This part keeps a motor coil off its steel tooth and guides the wire. Two are pushed on each tooth, one from either end; 480,000 a year.

Take the core's end face as height zero and radii from the motor's axis. The tooth is 6 mm wide between its shoe at radius 25.2 and the yoke at 33.2, and the stack is 26.6 mm long, give or take half a 0.35 mm sheet. Its edges are sharp. The coil has 68 turns of wire, 0.54 mm over the enamel. Coil and insulator must stay 0.2 mm inside the slot's middle line, which lies 15° from the tooth's.

At one end, two round pins of 1 mm stand at radius 33.7, 3.6 mm apart, and take the wire's ends. They pass a circuit board whose underside is at 5.4 mm. The winding is class F, 155 °C, and is later potted in epoxy under vacuum.

155 °C and thin walls point to PPS with 40 % glass, injection moulded. The same half bobbin serves both ends.

A cap 1.3 mm thick covers the core's end, rounded R1.2 under the wire, with a half-round relief over each sharp edge of the stack. A liner runs down each side of the tooth for 13.1 mm, 0.95 mm thick at the cap and, with 0.5° of draft on both faces, 0.72 mm at its end. Two of them leave 0.4 mm in the middle, so a short stack can't hold the caps off; resin fills that gap. The liners' flanges are as wide as the coil, so outside that gap the wire never faces bare steel.

The coil stands about 5.2 mm above the core at its thickest. The two cheeks are therefore 5.4 mm high, which also brings them up to the board. Behind the outer cheek a post holds the pins in holes of 1.1 mm, 2.7 mm deep. This PPS is too brittle for pressed pins, so the 0.1 mm of play is for epoxy.

The model, in CadQuery:

```python
"""Tooth insulator. Half a bobbin: a cap with two cheeks on the core's end face (z = 0), and a liner down each side of the tooth, its flanges as wide as the coil."""

import math
import cadquery as cq

CAST_DRAFT = 3
MOULD_DRAFT = 0.6
SLOTS, SHEET, SHEETS = 12, 0.35, 76  # the die ends each stack by its height, within half a sheet
CORE_L = SHEETS * SHEET
STATOR_D = 75
TOOTH_W = 6
TIP_BACK = 25.2
YOKE_IN = 33.2
HALF_SLOT = 180 / SLOTS
LINER, LINER_PLAY, LINER_DRAFT, LINER_GAP, CAP_T, CAP_R = 0.95, 0.05, 0.5, 0.4, 1.3, 1.2
LINER_R = 0.45  # in the bobbin's inside corners; where the stack's sharp edge lies, it is sunk into the cap as a relief
LINER_L = (CORE_L - LINER_GAP) / 2
BOBBIN_W = TOOTH_W + 2 * (LINER_PLAY + LINER)
CHEEK_H, CHEEK_T = 5.4, 1.3
POST_W, POST_T, POST_H = 6.6, 3, 3.6
PIN_D = 1
PIN_DEEP = 2.7
PIN_GAP = 3.6
PIN_PLAY = 0.1
COIL_IN, COIL_OUT, COIL_GAP = TIP_BACK + LINER_PLAY + LINER, YOKE_IN - LINER_PLAY - LINER, 0.2
PIN_AT = COIL_OUT + POST_T / 2
COIL_MID = (COIL_IN + COIL_OUT) / 2


def slope(degrees):
    return math.tan(math.radians(degrees))


def slot_edge(x):
    """How far a coil or a cheek may stand out from its tooth's middle."""
    return x * slope(HALF_SLOT) - COIL_GAP


def across_slots(x0, x1):
    """A strip across the tooth, which ends COIL_GAP short of the slot's middle line on either side."""
    return [(x0, -slot_edge(x0)), (x1, -slot_edge(x1)), (x1, slot_edge(x1)), (x0, slot_edge(x0))]


cap = cq.Sketch().trapezoid(BOBBIN_W, CAP_T, 88).vertices(">Y").fillet(CAP_R)
p = (
    cq.Workplane("YZ", origin=(COIL_IN - 0.2, 0, CAP_T / 2))
    .placeSketch(cap)
    .extrude(COIL_OUT - COIL_IN + 0.4)
)

for x in (COIL_IN - CHEEK_T, COIL_OUT):
    cheek = (
        cq.Workplane("XY")
        .polyline(across_slots(x, x + CHEEK_T))
        .close()
        .extrude(CHEEK_H, taper=MOULD_DRAFT)
    )
    p = p.union(cheek)

post = (
    cq.Workplane("XY", origin=(COIL_OUT, 0, 0))
    .rect(POST_T, POST_W, centered=(False, True))
    .extrude(POST_H, taper=MOULD_DRAFT)
)
p = p.union(post)

# the wire's way to the pins
wire_way = (
    cq.Workplane("XY", origin=(COIL_OUT - 1, 0, CHEEK_H))
    .rect(POST_T + 1, POST_W, centered=(False, True))
    .extrude(POST_H - CHEEK_H, taper=CAST_DRAFT)
)
pins = (
    cq.Workplane("XY", origin=(PIN_AT, 0, POST_H))
    .pushPoints([(0, -PIN_GAP / 2), (0, PIN_GAP / 2)])
    .circle((PIN_D + PIN_PLAY) / 2)
    .extrude(-PIN_DEEP)
)
# the reliefs
relief_y = TOOTH_W / 2 + LINER_PLAY - LINER_R
reliefs = (
    cq.Workplane("YZ", origin=(COIL_IN, 0, 0))
    .pushPoints([(-relief_y, 0), (relief_y, 0)])
    .circle(LINER_R)
    .extrude(COIL_OUT - COIL_IN)
)
p = p.cut(wire_way).cut(pins).cut(reliefs)

# A liner, its sides leaning in towards its free end, and the coil's room between its flanges
x0, x1, y0 = TIP_BACK + LINER_PLAY, YOKE_IN - LINER_PLAY, TOOTH_W / 2 + LINER_PLAY
outline = (
    cq.Sketch()
    .polygon([(x0, y0), (x1, y0), (x1, slot_edge(x1)), (x0, slot_edge(x0)), (x0, y0)])
    .vertices("<Y")
    .fillet(LINER_R + LINER)
)
lean = LINER_L * slope(LINER_DRAFT)
coil_room = (
    cq.Workplane("XY", origin=(COIL_MID, BOBBIN_W / 2 - lean, -LINER_L))
    .rect(COIL_OUT - COIL_IN + 2 * lean, STATOR_D / 2, centered=(True, False))
    .extrude(LINER_L, taper=LINER_DRAFT)
)
liner = (
    cq.Workplane("XY")
    .placeSketch(outline)
    .extrude(-LINER_L, taper=LINER_DRAFT)
    .cut(coil_room)
)
p = p.union(liner).union(liner.mirror("XZ"))

# The barrel, on which the wire is wound, is blended into the cheeks and the liners' flanges
barrel = p.faces().filter(
    lambda f: abs(f.Center().x - COIL_MID) < 0.1
    and (abs(f.Center().y) > BOBBIN_W / 2 - CAP_R / 2 or f.Center().z > CAP_T / 2)
)
result = (
    barrel.edges()
    .filter(lambda e: e.BoundingBox().xlen < LINER_R and e.Center().z > 1 - LINER_L)
    .fillet(LINER_R)
)
```
